A servo motor needs an end piece that closes its housing, holds the front bearing and bolts to a gearbox. From the gearbox joint face, the 25 x 52 x 15 bearing starts 2 mm toward the gears, and a 25 x 40 x 7 shaft seal lies 7.5 to 14.5 mm toward them. Against the bearing's gear side sits a shaft circlip, 1.2 mm thick; it goes on from the gear side before the seal, and is then about 34 mm across. The gearbox has an 80 mm locating bore 8.5 mm deep, open beyond to the gears, and four M8 threads on a 124 mm square; its face must find nothing standing proud. A 0.5 mm gasket seals this joint, and the distances to bearing, seal and windings count from the end piece's side of it. The housing has a 106 mm bore and four M5 threads, 16 mm deep, at radius 58.2 mm and 45°. Winding heads begin 33 mm behind the joint face, and the earth lead needs an M4 screw inside. The bearing brings 2.1 kN sideways and 450 N of thrust at peak, and the joint 26 N m. Oil must stay out of the motor, and dust and splashes outside. Build 1,500 a year.

One piece that locates bearing, housing and gearbox keeps the pinion in line, because all its fits are turned on a common axis. A356 from a gravity die suits 1,500 a year and needs only 1.5 mm of stock at the fits.

The plate is 145 mm square and 11 mm thick, which leaves 6 mm of metal outside each M8 hole. The M5 heads sink 5.5 mm, below the joint face. A 79.98 mm spigot enters the gearbox, and a 105.98 mm lip, 9 mm long and grooved for an O-ring, enters the housing.

The bearing seats against a shoulder, with a circlip groove behind it, so it takes thrust both ways. The seal has its own 40 mm bore in a 54 mm nose. Between bearing hub and lip a pocket goes down to 5 mm from the joint face's plane to save metal; a boss crosses it for the earth screw.

The part in FreeCAD (millimetres):

```python
"""Front shield. A station is a Z, counted from its joint face; the gears lie toward -Z, the motor toward +Z."""

import math

import FreeCAD as App
import Part
from FreeCAD import Vector

DIE_STOCK = 1.5
DIE_DRAFT = 2
EDGE = 0.5  # lead-in chamfer and edge break
SPIGOT_PLAY = 0.02  # under size at spigots
K7 = 0.01
PITCH = {3: 0.5, 4: 0.7, 5: 0.8, 6: 1, 8: 1.25, 10: 1.5}
TAP_DRILL = {3: 2.5, 4: 3.3, 5: 4.2, 6: 5, 8: 6.8, 10: 8.5}
CLEARANCE = {3: 3.4, 4: 4.5, 5: 5.5, 6: 6.6, 8: 9}
COUNTERBORE = {5: 10, 6: 11}
DRILL_POINT = 140
BEARINGS = {6202: (15, 35, 11, 21.4), 6203: (17, 40, 12, 24.4), 6204: (20, 47, 14, 28.6), 6205: (25, 52, 15, 33.6)}  # bore, outside, width, inner ring
BORE_CLIPS = {35: (1.5, 37, 1.6, 5.4, 3.4, 6.8), 52: (2, 55, 2.15, 6.7, 4.7, 7.6)}  # DIN 472: thickness, groove, its width, lug, back, gap
SEAL_W = 7
SQUARE = 145
SQUARE_CORNER = 3.5
SHIELD_T = 11
BOLT_SQUARE = 124  # four M8
MOTOR_SPIGOT, MOTOR_SPIGOT_H = 80, 6
STATOR_D = 106
TIE_R = 58.2
TIE_SEAT = 5.5
FRONT_BEARING = -2
HUB_FRONT, HUB_D, INPUT_SEAL, LIP_L = -15, 54, 40, 9
FRONT_HUB_END, FRONT_HUB_D, FRONT_WEB = SHIELD_T + LIP_L, 64, 5
GLAND_W = 2.7
GLAND_DEEP = 1.6
GLAND_FROM_FACE = 3
EARTH_R, EARTH_ANGLE, EARTH_THREAD = 39.5, 135, 9  # M4
FRONT_BORE_ROWS = [(INPUT_SEAL, HUB_FRONT + SEAL_W + 0.5, EDGE), (36, FRONT_BEARING - 3.5, EDGE), (45, FRONT_BEARING, EDGE), (52 - K7, FRONT_HUB_END, 1)]


def slope(length, angle):
    return length * math.tan(math.radians(angle))


def around(radius, count, start=0):
    """Points on a bolt circle."""
    return [(radius * math.cos(a), radius * math.sin(a)) for a in (math.radians(start + 360 * k / count) for k in range(count))]


TIES = around(TIE_R, 4, 45)
BOLTS = [(sx * BOLT_SQUARE / 2, sy * BOLT_SQUARE / 2) for sx, sy in ((1, 1), (-1, 1), (-1, -1), (1, -1))]
EARTH = around(EARTH_R, 1, EARTH_ANGLE)[0]


def stepped(start, rows, inside=False):
    """Outline (radius, station) of a run of diameters, with a chamfer on each outside corner."""
    points, way = [], 1 if inside else -1
    for k, (d, end, edge) in enumerate(rows):
        steps = [way * (rows[n][0] - d) / 2 if 0 <= n < len(rows) else d for n in (k - 1, k + 1)]
        first, last = (min(edge, step) if step > 0.2 else 0 for step in steps)
        points += [(d / 2 + way * first, start), (d / 2, start + first), (d / 2, end - last), (d / 2 + way * last, end)]
        start = end
    return [p for k, p in enumerate(points) if k == 0 or math.dist(p, points[k - 1]) > 1e-6]


def revolved(points):
    """A closed outline (radius, station), revolved about Z."""
    outline = Part.makePolygon([Vector(r, 0, z) for r, z in [*points, points[0]]])
    return Part.Face(outline).revolve(Vector(0, 0, 0), Vector(0, 0, 1), 360)


def to_axis(line):
    return [(0, line[0][1]), *line, (0, line[-1][1])]


def band(d_in, d_out, start, width):
    """Section of a ring or a groove."""
    return [(d_in / 2, start), (d_out / 2, start), (d_out / 2, start + width), (d_in / 2, start + width)]


def rounded_square(side, corner, station):
    c = side / 2 - corner
    centres = [(c, c), (-c, c), (-c, -c), (c, -c)]
    arcs = [Part.makeCircle(corner, Vector(x, y, station), Vector(0, 0, 1), 90 * k, 90 * k + 90) for k, (x, y) in enumerate(centres)]
    edges = []
    for k, arc in enumerate(arcs):
        edges += [Part.makeLine(arcs[k - 1].Vertexes[-1].Point, arc.Vertexes[0].Point), arc]
    return Part.Wire(edges)


def rim_of(part, station):
    """The outline of the largest face at that station."""
    faces = [f for f in part.Faces if abs(f.BoundBox.ZMin - station) < 0.01 and abs(f.BoundBox.ZMax - station) < 0.01]
    return max(faces, key=lambda f: f.Area).OuterWire


def drill_depth(d, thread):
    return thread + 3 * PITCH[d]


def point_length(d, point=DRILL_POINT):
    return slope(d / 2, 90 - point / 2)


def drilled(d, depth, point=DRILL_POINT):
    """A blind hole down from z = 0, with the drill's point."""
    return revolved([(0, 1), (d / 2, 1), (d / 2, -depth), (0, -depth - point_length(d, point))])


def tapped(d, thread):
    """A blind coarse thread down from z = 0, over its deeper tap drill."""
    return drilled(TAP_DRILL[d], drill_depth(d, thread)).fuse(Part.makeCylinder(d / 2, thread, Vector(0, 0, -thread)))


def counterbored(d, seat):
    """A screw's way up from z = 0, with its head's seat so deep."""
    return Part.makeCylinder(COUNTERBORE[d] / 2, seat).fuse(Part.makeCylinder(CLEARANCE[d] / 2, seat + 15))


def front_shield_casting():
    face, back, front, end = -DIE_STOCK, SHIELD_T + DIE_STOCK, HUB_FRONT - DIE_STOCK, FRONT_HUB_END + DIE_STOCK
    lip = STATOR_D / 2 + DIE_STOCK
    inset = slope(back - face, DIE_DRAFT)
    plate = Part.makeLoft([
        rounded_square(SQUARE + 0.5, SQUARE_CORNER, face),
        rounded_square(SQUARE + 0.5 - 2 * inset, SQUARE_CORNER - inset, back),
    ], True, True)
    casting = plate.fuse(Part.makeCylinder(lip, end - front, Vector(0, 0, front)))

    # pocket between hub and lip, crossed by the boss of the earth screw
    pocket = revolved([(FRONT_HUB_D / 2, end), (FRONT_HUB_D / 2 + 1, FRONT_WEB), (lip - 8.5, FRONT_WEB), (lip - 7.5, end)])
    pocket = pocket.makeFillet(3, [e for e in pocket.Edges if abs(e.CenterOfMass.z - FRONT_WEB) < 0.01])
    x, low, high = EARTH_R - 12, FRONT_WEB - 1, end + 1
    section = [Vector(x, -5.5, low), Vector(x, 5.5, low), Vector(x, 4.5, high), Vector(x, -4.5, high)]
    boss = Part.Face(Part.makePolygon([*section, section[0]])).extrude(Vector(24, 0, 0))
    boss.rotate(Vector(0, 0, 0), Vector(0, 0, 1), EARTH_ANGLE)
    return casting.cut(pocket.cut(boss))


FRONT_SHIELD_ROWS = [(HUB_D, -MOTOR_SPIGOT_H, EDGE), (MOTOR_SPIGOT - SPIGOT_PLAY, 0, EDGE), (1.5 * SQUARE, SHIELD_T, 0), (STATOR_D - SPIGOT_PLAY, FRONT_HUB_END, 1)]

casting = front_shield_casting()
shield = casting.common(revolved(to_axis(stepped(HUB_FRONT, FRONT_SHIELD_ROWS))))
shield = shield.cut(revolved(to_axis(stepped(HUB_FRONT, FRONT_BORE_ROWS, True))))
shield = shield.cut(revolved(band(50, BORE_CLIPS[52][1], FRONT_BEARING + BEARINGS[6205][2], BORE_CLIPS[52][2])))
shield = shield.cut(revolved(band(STATOR_D - 2 * GLAND_DEEP, STATOR_D + 1, SHIELD_T + GLAND_FROM_FACE, GLAND_W)))
for x, y in TIES:
    shield = shield.cut(counterbored(5, TIE_SEAT).translated(Vector(x, y, 0)))
for x, y in BOLTS:
    shield = shield.cut(Part.makeCylinder(CLEARANCE[8] / 2, SHIELD_T, Vector(x, y, 0)))
shield = shield.cut(tapped(4, EARTH_THREAD).translated(Vector(*EARTH, FRONT_HUB_END)))
shield = shield.removeSplitter()
for station in (0, SHIELD_T):
    shield = shield.makeChamfer(EDGE, rim_of(shield, station).Edges)

result = shield
Part.show(result)
```
